A pivoted arm presses a carbon brush on a commutator, and this spring loads the arm. The contact is 9 mm from the pivot. I want about 0.5 N there with a new brush and at least 0.4 N once the arm has turned 13 degrees further in. At assembly the arm is swung out by up to 29.5 degrees, and the spring must survive that.

From the pivot's axis: the pin is 1.5 mm thick, and the arm's two ears leave 4.9 mm along it. The arm's web is a flat face 2.2 mm away on the commutator's side, at 45 degrees to the x direction, and reaches 6.8 mm along. The fixed abutment is a round wall of 14.2 mm radius, centred on (-5, 9) mm. Two go in each motor, 6,000 a year, in warm, dusty air.

The load is a turning moment of about 0.5 x 9 = 4.5 N mm, and it may fall by only a fifth over 13 degrees. That calls for a soft spring with a lot of preload, so I coil a torsion spring on the pivot itself.

I take 0.4 mm stainless wire, 2.3 mm mean diameter and 7.4 turns. The legs bend too, and count as (5.2 + 6.7) / (3 x 3.14 x 2.3) = 0.55 turn more. So 65 degrees of preload give 193,000 x 0.4^4 x 1.134 / (64 x 2.3 x 7.95) = 4.79 N mm, or 0.53 N at the brush. After 13 degrees, 52/65 of that is left: 0.43 N.

The coil is 4.1 mm high and fits between the ears. Its 1.9 mm bore leaves 0.4 mm over the pin, because the load winds it tighter. Swung out fully, the wire sees about 1,100 MPa before the curvature is counted, which hard-drawn spring wire bears.

Both legs are straight: 5.2 mm to the web and 6.7 mm to the wall.

The program draws the spring as it sits on a new brush, with its legs 35 degrees apart. It must be wound with them 100 degrees apart, which makes 7.22 turns of 2.36 mm mean diameter. Wound as drawn, it would not press on a new brush at all.

The part in CadQuery (millimetres):

```python
"""Brush spring, drawn loaded, as it sits on a new brush: relaxed, its legs stand 100 degrees apart. Origin: on the pivot. The load winds it tighter."""

import math
import cadquery as cq

MOULDED_PLAY = 0.2  # room in a moulding's seat, on the diameter
CAN_BORE = 31
COVER_WALL = 1
COVER_WALL_H = 8
DRAFT = 1
ARM_T = 0.46
PIVOT_AT = (5, -9)  # by the tangent at the contact: the brush feeds radially, and stays within 1 degree of neutral as it wears
WEB_X, ARM_CRANK = -2.7, 45  # the web's face toward the commutator, from the pivot, and the bend from web to paddle
SPRING_WIRE = 0.4
SPRING_R = 1.15
SPRING_PITCH = 0.5
SPRING_TURNS = 7
SPRING_LONG_HEADING, SPRING_SHORT_HEADING = 55, 20


def polar(r, degrees):
    return r * math.cos(math.radians(degrees)), r * math.sin(math.radians(degrees))


def drafted(depth):
    """What the draft takes off a diameter over this depth."""
    return 2 * depth * math.tan(math.radians(DRAFT))


WALL_OUTSIDE_R = (CAN_BORE - MOULDED_PLAY) / 2
WALL_INSIDE_R = WALL_OUTSIDE_R - COVER_WALL - drafted(COVER_WALL_H) / 2
SPRING_WRAP = 360 * SPRING_TURNS + (SPRING_SHORT_HEADING - SPRING_LONG_HEADING + 180)
SPRING_H = SPRING_PITCH * SPRING_WRAP / 360


def spring_legs():
    """Root and tip of the long leg, which lies on the arm's web, and of the short one, which bears on the cover's wall."""
    long_root = cq.Vector(*polar(SPRING_R, SPRING_LONG_HEADING + 90), -SPRING_H / 2)
    long_way = cq.Vector(*polar(1, SPRING_LONG_HEADING))
    across_web = cq.Vector(*polar(1, -ARM_CRANK))
    long_l = (WEB_X + ARM_T + SPRING_WIRE / 2 - long_root.dot(across_web)) / long_way.dot(across_web)
    short_root = cq.Vector(*polar(SPRING_R, SPRING_SHORT_HEADING - 90), SPRING_H / 2)
    short_way = cq.Vector(*polar(1, SPRING_SHORT_HEADING))
    start = cq.Vector(short_root.x + PIVOT_AT[0], short_root.y + PIVOT_AT[1])
    wall_r = WALL_INSIDE_R - SPRING_WIRE / 2
    short_l = math.sqrt(start.dot(short_way) ** 2 + wall_r**2 - start.Length**2) - start.dot(short_way)
    return (long_root, long_root + long_way * long_l), (short_root, short_root + short_way * short_l)


(long_root, long_tip), (short_root, short_tip) = spring_legs()
steps = round(SPRING_WRAP / 60)
turns = [
    cq.Vector(*polar(SPRING_R, SPRING_LONG_HEADING + 90 + SPRING_WRAP * k / steps), SPRING_H * (k / steps - 0.5))
    for k in range(steps + 1)
]
rise = SPRING_PITCH / (2 * math.pi)
ways = [long_root - long_tip, *(cq.Vector(-p.y, p.x, rise) for p in turns[1:-1]), short_tip - short_root]
coil = [cq.Edge.makeSpline(turns[k:k + 2], tangents=ways[k:k + 2]) for k in range(steps)]
path = cq.Wire.assembleEdges(
    [cq.Edge.makeLine(long_tip, long_root), *coil, cq.Edge.makeLine(short_root, short_tip)]
)

result = (
    cq.Workplane(cq.Plane(origin=long_tip, normal=long_root - long_tip))
    .circle(SPRING_WIRE / 2)
    .sweep(path, transition="transformed")
)
```
